Operators stand beside our vehicle and look down at its controls, which lie in a recess so that passing trolleys don't catch them. This piece carries the controls and closes the recess above and behind.

Datum: inner face of the 1.5 mm side panel, at the window's centre line; heights from the floor.
- Window: 220 wide, from z 280 to z 487. Flat side cheeks close both ends. The panel's back is free for joining down to z 240.
- Text display: front 182 x 94, body 150 x 70, four M3 screws at 168 x 80.
- In a row below it: key switch, three push buttons, buzzer. Each needs a 22.3 hole and has a bezel of up to 30; the key switch also needs a notch 3.2 wide, reaching 13 from the centre.
- Button caps stand 13 off their seat and must stay behind the panel's outer face. The removable key may stand out.
- The recess may be 100 deep.

Indoors. 100 a year.

The face should look up at a standing person, and a single lean does that without a separate console. I tilt it 15°, from the panel's back at z 250 to 63.5 mm deep at z 487, and fold a level shelf forward to the window's top edge. One bend makes both faces. Starting 30 mm below the window hides the lower joint behind the panel.

The row of controls is 61 mm up the slope. There the recess is deep enough for the lower edge of a 13 mm cap to stay just behind the panel's outer face. A pitch of 45 mm leaves 15 mm between 30 mm bezels. The display is centred 145 mm up, clear of the bezels.

It is 1.5 mm DC01, which welds to panel and cheeks. The laser cuts every opening in the flat: five of 22.3 mm, the first with the notch that stops the key switch from turning, a 152 x 72 mm window and four 3.4 mm holes. Powder coating follows welding.

CAD program (CadQuery, mm):

```python
"""Recess back.

The brief's datum, the panel's inner face at the window's centre line, lies at x = 167, y = -318. +y points into the vehicle; z is the height from the floor.
"""

import math
import cadquery as cq

BOTH = (1, -1)
CLEAR = {3: 3.4, 4: 4.5, 5: 5.5, 6: 6.6, 8: 9}
DEVICE_HOLE, KEYWAY = 22.3, (3.2, 13)  # IEC 60947-5-1 panel hole; width and reach of its notch
FRAME_Y = 318
SKIN = 1.5
WINDOW_X = 167
WINDOW_W = 220
WINDOW_TOP = 487
RECESS_FOOT, RECESS_LEAN = 250, 15
RECESS_DEPTH = (WINDOW_TOP - RECESS_FOOT) * math.tan(math.radians(RECESS_LEAN))
DISPLAY_UP = 145
DISPLAY_BODY = (150, 70, 30)
DISPLAY_SCREWS = (168, 80)
BUTTON_UP, BUTTON_STEP = 61, 45

LEAN = math.radians(RECESS_LEAN)
SLOPE = cq.Plane(
    origin=(WINDOW_X, -FRAME_Y, RECESS_FOOT),
    xDir=(1, 0, 0),
    normal=(0, -math.cos(LEAN), math.sin(LEAN)),
)  # the face of the recess
BUTTONS = [(k * BUTTON_STEP, BUTTON_UP) for k in range(-2, 3)]
DISPLAY_POINTS = [(sx * DISPLAY_SCREWS[0] / 2, sy * DISPLAY_SCREWS[1] / 2) for sx in BOTH for sy in BOTH]

# The section of the bent sheet, as (y, z)
line = [(-FRAME_Y, WINDOW_TOP), (RECESS_DEPTH - FRAME_Y, WINDOW_TOP), (-FRAME_Y, RECESS_FOOT)]
far = [
    (-FRAME_Y, WINDOW_TOP + SKIN),
    (RECESS_DEPTH - FRAME_Y + SKIN * math.cos(LEAN) / (1 - math.sin(LEAN)), WINDOW_TOP + SKIN),
    (-FRAME_Y + SKIN * math.cos(LEAN), RECESS_FOOT - SKIN * math.sin(LEAN)),
]
back = (
    cq.Workplane("YZ", origin=(WINDOW_X, 0, 0))
    .polyline(line + far[::-1])
    .close()
    .extrude(WINDOW_W / 2, both=True)
    # The inner radius is one thickness
    .edges(cq.selectors.NearestToPointSelector((WINDOW_X, *line[1])))
    .fillet(SKIN)
    .edges(cq.selectors.NearestToPointSelector((WINDOW_X, *far[1])))
    .fillet(2 * SKIN)
)

display = (
    cq.Sketch()
    .rect(DISPLAY_BODY[0] + 2, DISPLAY_BODY[1] + 2)
    .vertices()
    .fillet(2)
    .reset()
    .push(DISPLAY_POINTS)
    .circle(CLEAR[3] / 2)
    .reset()
)
back = (
    back.copyWorkplane(cq.Workplane(SLOPE))
    .pushPoints([(0, DISPLAY_UP)])
    .placeSketch(display)
    .cutBlind(-2 * SKIN)
    .pushPoints(BUTTONS)
    .circle(DEVICE_HOLE / 2)
    .cutBlind(-2 * SKIN)
    # The notch that keeps a switch from turning
    .pushPoints([(BUTTONS[0][0], BUTTONS[0][1] + KEYWAY[1] / 2)])
    .rect(*KEYWAY)
    .cutBlind(-2 * SKIN)
)

result = back
```
